At the elbow and the wrist of a small robot arm, a stainless post carries two ball bearings. A nut draws their inner rings together onto a sleeve between them, which is faced a little short and so sets the preload.

Heights are above the upper ring's top face.

- Post: M12 × 0.75 thread, up to 3.2 mm high. At the elbow another part sits directly on the post's end there.
- Inner ring: 15 mm bore, 17.9 mm outside. The outer ring begins at 18 mm and turns.
- Housing at the wrist: rises to 1.5 mm round the nut, with a 24 mm bore. At the elbow it ends level with the ring.
- Clamping force: up to 2 kN.
- The nut is tightened once, with a thin spanner and with thread locker, and has to come off again for a bearing change without harming the post.
- Clean, dry air.
- Two per robot, 600 a year.

With 3.2 mm of height, a usual bearing locknut, 4 mm high at this size, does not fit. This one is 3 mm high and has four turns of the fine thread. At 2 kN the thread's shear stress is about 2,000 / (π × 12 × 3 × 0.5) = 35 MPa, which brass carries easily.

Brass is chosen because the post is stainless, and a stainless nut could seize on it. It also turns and taps cleanly from bar. The nut has no lock of its own: thread locker of a removable grade keeps it from working loose.

The outside is 17.6 mm. That reaches nearly to the inner ring's edge, except at the flats, but stays off the outer ring, which would otherwise drag. Two flats, 16 mm apart, take the spanner and leave 2 mm of wall beside the thread. At the wrist the spanner lies on the housing and grips only their upper 1.5 mm, so it must fit closely. A hexagon inside the same circle would be only 15 mm across and thinner at all six sides.

CAD program (CadQuery, mm):

```python
"""Preload nut."""

import cadquery as cq


def make_preload_nut():  # M12 x 0.75; it draws a pivot's two inner rings onto their short sleeve
    return (
        cq.Workplane("XY")
        .circle(17.6 / 2)
        .extrude(3)
        .edges("%CIRCLE")
        .chamfer(0.3)
        .faces(">Z")
        .workplane()
        .hole(12)
        .intersect(cq.Workplane("XY").box(16, 20, 3, centered=(True, True, False)))
    )


result = make_preload_nut()
```
